A long lead screw is driven and held axially by its motor. Its far end would whip if left free, so it needs a steady.

Measured from the screw's axis and its tip:
- The last 8 mm of the screw are turned to 5 mm diameter; behind that it is 8 mm thick.
- A 625 ball bearing (5 x 16 x 5 mm) runs on the turned end, from 1 to 6 mm behind the tip.
- The block hangs under a 10 mm plate whose underside is 28 mm above the axis. The plate has two 5.5 mm holes, 7 mm to each side of the axis and level with the screw's tip.
- Load: sideways only, under 5 N. The screw must be free to grow lengthwise.
- Dry indoor air, 15 to 30 °C.
- 250 a year.

The load is tiny; what counts is the bearing's position. I mill a plain block of 6061-T6, 34 mm wide, 45 mm high and 12 mm thick, and anodise it with the fits masked.

The bearing's seat is 16.03 mm across and 5 mm deep, so the ring slips in and is set with retaining compound. A press fit would squeeze so small a bearing for no gain. Behind the seat a 13.5 mm hole goes right through. It leaves a shoulder for the outer ring only and gives the screw's tip room. The thick part of the screw starts 2 mm from the bearing, so the screw can grow without pushing on it.

Two M5 threads, 12 mm deep, enter the top face midway through the thickness, with 3.5 mm of metal to each side. The plate's 5.5 mm holes allow 0.25 mm of shift to line the bearing up with the screw before tightening.

The model, in CadQuery:

```python
"""Bearing block. The screw's axis is z, with the motor toward +z, and y points up to the plate. z = 0 is the face that takes the bearing, 6 mm behind the screw's tip."""

import cadquery as cq

PITCH = 0.8  # metric coarse thread, M5
SCREW_DROP = 28
BEARING = (5, 16, 5)
BEARING_BLOCK_W = 34
MOUNT_T = 12
MOUNT_SCREW = 7
MOUNT_TAP_D = 5
MOUNT_TAP_DEPTH = 12
SEAT_D = 13.5

feet = [(-MOUNT_SCREW, 0), (MOUNT_SCREW, 0)]

block = (
    cq.Workplane("XY")
    .box(BEARING_BLOCK_W, BEARING_BLOCK_W / 2 + SCREW_DROP, MOUNT_T, centered=(True, False, False))
    .translate((0, -BEARING_BLOCK_W / 2, -MOUNT_T))
)

# the bearing is set in retaining compound
block = (
    block.faces(">Z")
    .workplane(origin=(0, 0, 0))
    .cboreHole(SEAT_D, BEARING[1] + 0.03, BEARING[2])
)

# blind taps: the thread, then its core drilled two pitches deeper
block = (
    block.faces(">Y")
    .workplane(origin=(0, SCREW_DROP, -MOUNT_T / 2))
    .pushPoints(feet)
    .hole(MOUNT_TAP_D, MOUNT_TAP_DEPTH)
    .faces(">Y")
    .workplane(origin=(0, SCREW_DROP, -MOUNT_T / 2))
    .pushPoints(feet)
    .hole(MOUNT_TAP_D - PITCH, MOUNT_TAP_DEPTH + 2 * PITCH)
)

result = block
```
